A robot arm's shoulder has a cheek that holds a reducer, and the reducer's outer side needs a cover. The arm is hired out, so the cover will be knocked and leaned on.

Positions are from the reducer's axis, on the cheek's flat land, with x toward the rear.
- The land's rim is an arc of about 73.5 mm radius round the axis. It runs down to a straight lower edge 118 mm below the axis, from x = -45 to x = 75, where the shoulder steps out by up to 20 mm to its skin. The cover continues the shoulder's flared skin.
- The reducer, 110 mm across, stands 14 mm out of the land. Screw heads on a 102 mm circle stand 4 mm higher.
- Three 5.5 mm holes pass through the cheek 102 mm below the axis, at x = -12, 13 and 38. M5 screws come through them from inside and stand 10 mm out of the land.
- The reducer is sealed by itself.
- A person may lean on the cover with 300 N.
- Workshop dust and splashes; 300 a year.

The skin is curved and has to continue that of the shoulder, at 300 pieces a year. A sand casting in A356 gives this shape from a cheap pattern; only the joint face and three threads are machined, and the piece is painted.

The cover is 27 mm deep. Its room reaches 23 mm from the land, which leaves 5 mm over the reducer's screw heads and a 4 mm floor. The side walls are just under 5 mm round the arc; below it they thicken, to 7.5 mm at the rear and about 15 mm in the lower corners. The lower edge, which has draft, ends 0.6 mm above the shoulder's step at the land and up to 0.9 mm at the skin. It stays as cast, and a sand casting can be out by more than that, so the edge must lie against a stop while the three threads are drilled; otherwise some covers would strike the step. The outer 13 mm of the rim is bevelled inward by 15 mm.

The screws arrive from inside the shoulder, so the outside stays free of holes and heads. Each enters a blind M5 thread, 11.5 mm deep, in a lug of 6 mm radius that grows out of the lower wall. A person's weight presses the rim onto the land, so the screws only have to keep the cover in place. With a sealed reducer behind it, the joint is bare metal on metal, without a gasket.

CAD program (FreeCAD, mm):

```python
"""Near cheek cover.

The origin is the middle of the robot's foot, with z up and x toward the rear: the reducer's axis lies at x = -15, z = 340, the land at y = -78, and the cover's outside looks toward -y.
"""

import math
import FreeCAD as App
import Part
from FreeCAD import Vector

J2_AHEAD, J2_HEIGHT = 15, 340
DRAFT = math.tan(math.radians(1.1))
GASKET_GAP = 1
COVER_WALL = 4
PITCH = {5: 0.8}
CHEEK_R = 74
CHEEK_LAND = 78
CHEEK_RIM = 92
CHEEK_OUT = 105
CHEEK_BEVEL = 15
CHEEK_COVER_BOTTOM = 222
CHEEK_OUTLINE = [(-J2_AHEAD, J2_HEIGHT, CHEEK_R + 1), (-131, 258, -64), (-104, 174, 22), (104, 172, 22), (150, 258, -75)]
FLARE = [(184, 96, 2), (207, 96, 2), (216, 96.5, 2), (224, 98.5, 2.05), (233, 101.5, 2.2), (246, 104.5, 2.5), (259, 107, 2.8), (280, 110, 3.2), (300, 112, 3.6)]  # height, half width, fullness
CHEEK_INNER_SCREWS = [(-27, 238), (-2, 238), (23, 238)]


def chain(circles, inset, height):
    """A closed outline at y = -height that runs counter-clockwise round circles (x, z, r) and along their tangents; a negative r is a hollow."""
    ring = [(Vector(x, -height, z), r - inset) for x, z, r in circles]
    normals = []
    for (a, ra), (b, rb) in zip(ring, ring[1:] + ring[:1]):
        d = b - a
        normals.append(math.atan2(d.z, d.x) - math.acos(max(-1, min(1, (ra - rb) / d.Length))))

    def on(k, turn):
        centre, r = ring[k]
        return centre + Vector(math.cos(turn), 0, math.sin(turn)) * r

    edges = []
    for k, (_, r) in enumerate(ring):
        a, b = normals[k - 1], normals[k]
        sweep = (b - a) % math.tau if r > 0 else -((a - b) % math.tau)
        edges.append(Part.Arc(on(k, a), on(k, a + sweep / 2), on(k, b)).toShape())
        edges.append(Part.LineSegment(on(k, b), on((k + 1) % len(ring), b)).toShape())
    return Part.Wire(edges)


def stack(circles, levels):
    """A body with straight flanks through one outline at levels (distance toward -y, inset)."""
    return Part.makeLoft([chain(circles, inset, height) for height, inset in levels], True, True)


def oval(half, n, z):
    """A closed section, 2 x half wide; fullness 2 is an ellipse, 4 nearly square."""
    points = []
    for k in range(32):
        c, s = math.sin(k * math.tau / 32), -math.cos(k * math.tau / 32)
        reach = (abs(c) ** n + abs(s) ** n) ** (-1 / n)
        points.append(Vector(half * reach * c, half * reach * s, z))
    curve = Part.BSplineCurve()
    curve.interpolate(Points=points, PeriodicFlag=True, Parameters=[float(k) for k in range(33)])
    curve.setOrigin(17)  # the seam lies at +y, away from the cover
    return Part.Wire([curve.toShape()])


def even(rows, count):
    """Rows at even steps, on curves that pass through the given ones and never overshoot them."""
    steps = [math.hypot(b[0] - a[0], max(abs(v - u) for u, v in zip(a[1:], b[1:]))) for a, b in zip(rows, rows[1:])]
    rates = [[(v - u) / h for u, v in zip(a, b)] for a, b, h in zip(rows, rows[1:], steps)]
    slopes = [rates[0], *([2 * p * q / (p + q) if p * q > 0 else 0 for p, q in zip(a, b)] for a, b in zip(rates, rates[1:])), rates[-1]]
    marks, out = [0], []
    for step in steps:
        marks.append(marks[-1] + step)
    for i in range(count):
        s = i * marks[-1] / (count - 1)
        k = min(sum(mark <= s for mark in marks) - 1, len(steps) - 1)
        t, h = (s - marks[k]) / steps[k], steps[k]
        out.append([(1 + 2 * t) * (1 - t) ** 2 * a + t * (1 - t) ** 2 * h * p + t * t * (3 - 2 * t) * b + t * t * (t - 1) * h * q for a, b, p, q in zip(rows[k], rows[k + 1], slopes[k], slopes[k + 1])])
    return out


def flare(wall=0.0):
    """The shoulder's trunk: round at the seam, fuller toward the cheeks."""
    rows = [(z, half - wall, n) for z, half, n in FLARE]
    return Part.makeLoft([oval(half, n, z) for z, half, n in even(rows, 14)], True, False, False, 8)


POINT = math.tan(math.radians(20))  # a carbide drill's point


def tapped(x, z, m, depth):
    """A blind tapped hole that goes from the joint face toward -y."""
    way = Vector(0, -1, 0)
    core = (m - PITCH[m]) / 2
    drilled = depth + 3 * PITCH[m]  # how deep the full diameter of the drill goes
    thread = Part.makeCylinder(m / 2, depth, Vector(x, -CHEEK_LAND, z), way)
    drill = Part.makeCylinder(core, drilled, Vector(x, -CHEEK_LAND, z), way)
    tip = Part.makeCone(core, 0, core * POINT, Vector(x, -CHEEK_LAND - drilled, z), way)
    return thread.fuse([drill, tip]).removeSplitter()


def cheek_inset(y):
    return y * DRAFT + CHEEK_BEVEL * max(0, y - CHEEK_RIM) / (CHEEK_OUT - CHEEK_RIM)


def trunk(wall=0.0):
    """The flared trunk, and free room above it."""
    low, high = FLARE[-1][0] - 1, J2_HEIGHT + 2 * CHEEK_R
    return flare(wall).fuse(Part.makeBox(260, 240, high - low, Vector(-130, -120, low)))


CHEEK_HOLLOW = [(-J2_AHEAD, J2_HEIGHT, CHEEK_R - 5.3), (*CHEEK_OUTLINE[1][:2], CHEEK_OUTLINE[1][2] - 6.6), (-50, 248, 8), (-40, 236, 8), (40, 236, 8), (52, 256, 13)]
CHEEK_LUGS = [[(x, z, 6), (x, z - 14, 6)] for x, z in CHEEK_INNER_SCREWS]
CHEEK_DOME = (-2, 268, 34)  # the lower end of the deepest room
COVER_STOCK = GASKET_GAP + 2


def cheek_cover_casting():
    """A cover of the shoulder's cheek, cut from the shoulder's skin."""
    joint = CHEEK_LAND - COVER_STOCK
    skin = trunk().common(stack(CHEEK_OUTLINE, [(y, cheek_inset(y)) for y in (joint, CHEEK_RIM, CHEEK_OUT)]))
    bottom = CHEEK_COVER_BOTTOM + 0.5
    below = Part.Face(Part.makePolygon([
        Vector(-140, 1 - joint, 150),
        Vector(-140, 1 - joint, bottom),
        Vector(-140, -110, bottom + 34 * DRAFT),
        Vector(-140, -110, 150),
        Vector(-140, 1 - joint, 150),
    ])).extrude(Vector(280, 0, 0))
    return skin.cut(below)


def cheek_cover_core():
    """The inside of a cheek cover, round the lugs of its screws."""
    joint = CHEEK_LAND - COVER_STOCK - 1
    hollow = stack(CHEEK_HOLLOW, [(joint, -0.1), (CHEEK_RIM - 2, 0.3), (CHEEK_RIM + 4, 7)])
    dome = stack([CHEEK_HOLLOW[0], CHEEK_DOME], [(joint, 3), (CHEEK_RIM - 1, 3.5), (CHEEK_OUT - COVER_WALL, 13)])
    room = hollow.fuse(dome).common(trunk(COVER_WALL + 1))
    return room.cut([stack(lug, [(joint - 1, 0), (CHEEK_OUT, -0.8)]) for lug in CHEEK_LUGS])


cover = cheek_cover_casting().cut(cheek_cover_core())

# joint face
low, high = CHEEK_COVER_BOTTOM - 3, J2_HEIGHT + CHEEK_R + 3
cover = cover.cut(Part.makeBox(190, COVER_STOCK + 2, high - low, Vector(-95, -CHEEK_LAND, low)))

# screws from inside
cover = cover.cut([tapped(x, z, 5, 11.5) for x, z in CHEEK_INNER_SCREWS])

result = cover
Part.show(result)
```
